This plate carries the left ends of a breaker mechanism's pivots; its mirror image stands 70 mm away. Positions are (rearward, up) in mm from the front edges of the cradle's side plates and the underside of its pan: an 18 mm bush at (55, 125), a 12 mm pivot at (130, 128), 8 mm pivots at (48, 240), (21.5, 270), (98, 237), (86, 267), (95.6, 279) and (136, 312), a 6 mm stop at (96, 212.8), M5 spacers at (22, 174), (66, 66) and (80, 282), M6 x 0.5 pivot screws at (85, 185) and (48, 202.5), a pressed 3 mm spring post at (31, 174), and tabs of a 4 mm shelf at (66, 292) and (104, 292) and of a 2.5 mm bridge at (18.25, 252). A toggle pin with an 11 mm head goes in from outside at (111.4, 197.5) once the plate is in place. M6 bolts at heights 74, 160 and 290 hold it to a case face at 150, where wires pass between 106 and 128; the 20 mm main shaft at (132, 222) is already mounted there, the worst steady pivot load is 1.15 kN at (48, 240), and 3,000 are needed yearly.

Nearly everything here is a hole in the right place, so the plate is one laser-cut blank with its pivot bores finished in a jig. The worst pivot presses 1.15 kN on 8 x 3 mm, 48 MPa, which 3 mm of S355 carries without bushes.

Three flanges are bent outward along the rear edge for the case bolts, and the gap between the lower two lets the wires through. The rear edge is also open over 58 mm of height round the main shaft, so the finished mechanism slides over a shaft that is already bolted down. A 12 mm hole beside this opening lets the last toggle pin in from outside. Slots take the tabs of shelf and bridge, which square the two plates. The outline and holes are those of the mirror-image plate, so one cutting layout serves both and a few holes stay empty on this side.

With the rear edge at 141 all the way up, the bore at (136, 312) would have only 1 mm of plate beside it, which the laser can overheat and the reamer push out. Above the top flange the edge therefore stands 2 mm further back, at 143, and the bore has 3 mm beside it. The flange's bend starts at 144, so it stays clear of this edge. The designer of the mirror-image plate is asked for the same 2 mm, so that one cutting layout still serves both.

The model, in CadQuery:

```python
"""Left mechanism plate."""

import math
import cadquery as cq

O = (0, 0)


def polar(r, angle, about=O):
    return (about[0] + r * math.cos(math.radians(angle)), about[1] + r * math.sin(math.radians(angle)))


def bearing(a, b):
    return math.degrees(math.atan2(b[1] - a[1], b[0] - a[0]))


def swung(point, angle, about=O):
    return polar(math.dist(about, point), bearing(about, point) + angle, about)


def elbow(a, ra, b, rb, side):
    """Where links of ra from a and rb from b meet; side 1 is left of the line from a to b."""
    span = math.dist(a, b)
    return polar(ra, bearing(a, b) + side * math.degrees(math.acos((ra**2 + span**2 - rb**2) / (2 * ra * span))), a)


WALL = 2.5  # thickness of the bridge
PLATE_T = 3  # cradle, breaker and mechanism plates
CLEAR = {3: 3.4, 4: 4.5, 5: 5.5, 6: 6.6, 8: 9, 10: 11}  # clearance holes
PRESS = 0.02  # holes of pressed dowels are reamed so much under size
SHOULDER_SINK = 7
POLE_PITCH = 95
WINDOW_Z = 202.5
CASE_FRONT = 150
CASE_BOLTS = [(x, z) for x in (-POLE_PITCH / 2, POLE_PITCH / 2) for z in (74, 160, 290)]
FLANGE_GAP = (106, 128)
MECH_X = 35  # from the mechanism's middle to the inner face of each plate
MAIN_AT = (132, 222)
MAIN_SWING = 55
CHARGE_AT = (55, 125)
LEVER_AT = (130, 128)
LEVER_SWING = 35.5
LATCH_AT, TRIP_AT, CLOSE_AT, CATCH_AT, FLAG_AT = (48, 240), (98, 237), (86, 267), (85, 185), (48, WINDOW_Z)
STEM_Z = 252
EYE_R = 9
LATCH_ARM, UPPER_LINK, DRIVE_LINK, DRIVE_CRANK, DRIVE_CRANK_OPEN = 40, 40, 51, 32, -130
LATCHED = -87
PROP_AT = (21.5, 270)
SPACERS, TOP_ROD_AT = [(22, 174), (66, 66), (80, 282)], (136, 312)
BRIDGE_Y = 17
SHELF_Z = 290
PAWL_R = 30
HOLD_PAWL_ANGLE = 264
HANDLE_ANCHOR = (132, 90)
HANDLE_STOP_R = 60
HANDLE_STOP_ANGLE = 12
HANDLE_STOP = polar(HANDLE_STOP_R, HANDLE_STOP_ANGLE, CHARGE_AT)
SHELF_T = 4
RECOCK_Y = 92.6
RECOCK_D = 6
RESET_SHAFT_AT = (RECOCK_Y + RECOCK_D / 2, 279)
DRIVE_PIN_OPEN = polar(DRIVE_CRANK, DRIVE_CRANK_OPEN, MAIN_AT)
LATCH_PIN_SET, DRIVE_PIN_CLOSED = polar(LATCH_ARM, LATCHED, LATCH_AT), swung(DRIVE_PIN_OPEN, MAIN_SWING, MAIN_AT)
KNEE_CLOSED = elbow(LATCH_PIN_SET, UPPER_LINK, DRIVE_PIN_CLOSED, DRIVE_LINK, 1)
KNEE_STOP = polar(EYE_R + 5, 65, KNEE_CLOSED)
FLAG_PIN = polar(55, 95, LEVER_AT)
SHELF_TABS = (66, 104)
PAWL_ANCHOR = polar(27, 86)
CATCH_ANCHOR = (31, 174)


def on_ratchet(point, angle):
    return polar(math.hypot(*point), bearing(O, point) + angle, CHARGE_AT)


def arc_slot(start, about, swing, wide):
    r, first = math.dist(about, start), bearing(about, start)
    inner, outer = r - wide / 2, r + wide / 2
    middle, last = first + swing / 2, first + swing
    return (
        cq.Workplane("YZ")
        .moveTo(*polar(outer, first, about))
        .threePointArc(polar(outer, middle, about), polar(outer, last, about))
        .tangentArcPoint(polar(inner, last, about), relative=False)
        .threePointArc(polar(inner, middle, about), polar(inner, first, about))
        .tangentArcPoint(polar(outer, first, about), relative=False)
        .close()
    )


root, (low, middle, high) = CASE_FRONT - 3 * PLATE_T, sorted({z for _, z in CASE_BOLTS})

plate = (
    cq.Workplane("YZ")
    .polyline([
        (14, 76), (50, 76), (56, 58), (root, 58), (root, 194), (120, 194), (120, 252), (root, 252),
        (root, 322), (124, 322), (112, 300), (24, 300), (12, 288), (12, 232), (14, 228),
    ])
    .close()
    .extrude(-PLATE_T)
    .edges("|X exc (<Z and >Y)")
    .fillet(3)
)

# above the top flange the rear edge stands further back, for 3 mm of plate beside the top rod's bore
plate = plate.union(
    cq.Workplane("YZ")
    .polyline([(TOP_ROD_AT[0], high + 14), (root + 2, high + 14), (root + 2, 322), (TOP_ROD_AT[0], 322)])
    .close()
    .extrude(-PLATE_T)
    .edges("|X and >Y and >Z")
    .fillet(3)
)

# bent flanges
for bottom, top in ((low - 14, FLANGE_GAP[0]), (FLANGE_GAP[1], middle + 12), (high - 16, high + 14)):
    flange = (
        cq.Workplane("XY", origin=(0, 0, bottom))
        .moveTo(-21, CASE_FRONT)
        .lineTo(-2 * PLATE_T, CASE_FRONT)
        .tangentArcPoint((0, CASE_FRONT - 2 * PLATE_T), relative=False)
        .lineTo(0, root)
        .lineTo(-PLATE_T, root)
        .lineTo(-PLATE_T, CASE_FRONT - 2 * PLATE_T)
        .tangentArcPoint((-2 * PLATE_T, CASE_FRONT - PLATE_T), relative=False)
        .lineTo(-21, CASE_FRONT - PLATE_T)
        .close()
        .extrude(top - bottom)
    )
    plate = plate.union(flange)

plate = plate.cut(
    cq.Workplane("XZ", origin=(0, CASE_FRONT, 0))
    .pushPoints([(MECH_X - POLE_PITCH / 2, z) for z in (low, middle, high)])
    .circle(CLEAR[6] / 2)
    .extrude(CASE_FRONT - root)
)

for d, centres in (
    (18, [CHARGE_AT]),
    (12.05, [LEVER_AT]),
    (12, [DRIVE_PIN_OPEN]),
    (8.05, [LATCH_AT, PROP_AT, TRIP_AT, CLOSE_AT, RESET_SHAFT_AT, TOP_ROD_AT]),
    (6.05, [KNEE_STOP, HANDLE_STOP]),
    (CLEAR[5], SPACERS),
    (6 - PRESS, [HANDLE_ANCHOR]),
    (3 - PRESS, [on_ratchet(PAWL_ANCHOR, HOLD_PAWL_ANGLE), CATCH_ANCHOR]),
):
    plate = plate.cut(cq.Workplane("YZ").pushPoints(centres).circle(d / 2).extrude(-PLATE_T))

# Fine threads through the plate, countersunk to clear the run-out of a shoulder screw's thread
plate = (
    plate.copyWorkplane(cq.Workplane("ZY", origin=(-PLATE_T, 0, 0)))
    .pushPoints([(z, y) for y, z in (FLAG_AT, polar(PAWL_R, HOLD_PAWL_ANGLE, CHARGE_AT))])
    .cskHole(6, SHOULDER_SINK, 90, PLATE_T)
)
plate = (
    plate.copyWorkplane(cq.Workplane("YZ"))
    .pushPoints([CATCH_AT])
    .cskHole(6, SHOULDER_SINK, 90, PLATE_T)
)

plate = plate.cut(arc_slot(FLAG_PIN, LEVER_AT, LEVER_SWING + 1, 7).extrude(-PLATE_T))
plate = plate.cut(
    cq.Workplane("YZ")
    .center(BRIDGE_Y + WALL / 2, STEM_Z)
    .rect(WALL + 0.3, 10.2)
    .extrude(-PLATE_T)
)
plate = plate.cut(
    cq.Workplane("YZ")
    .pushPoints([(y, SHELF_Z + SHELF_T / 2) for y in SHELF_TABS])
    .rect(12.2, SHELF_T + 0.3)
    .extrude(-PLATE_T)
)

result = plate
```
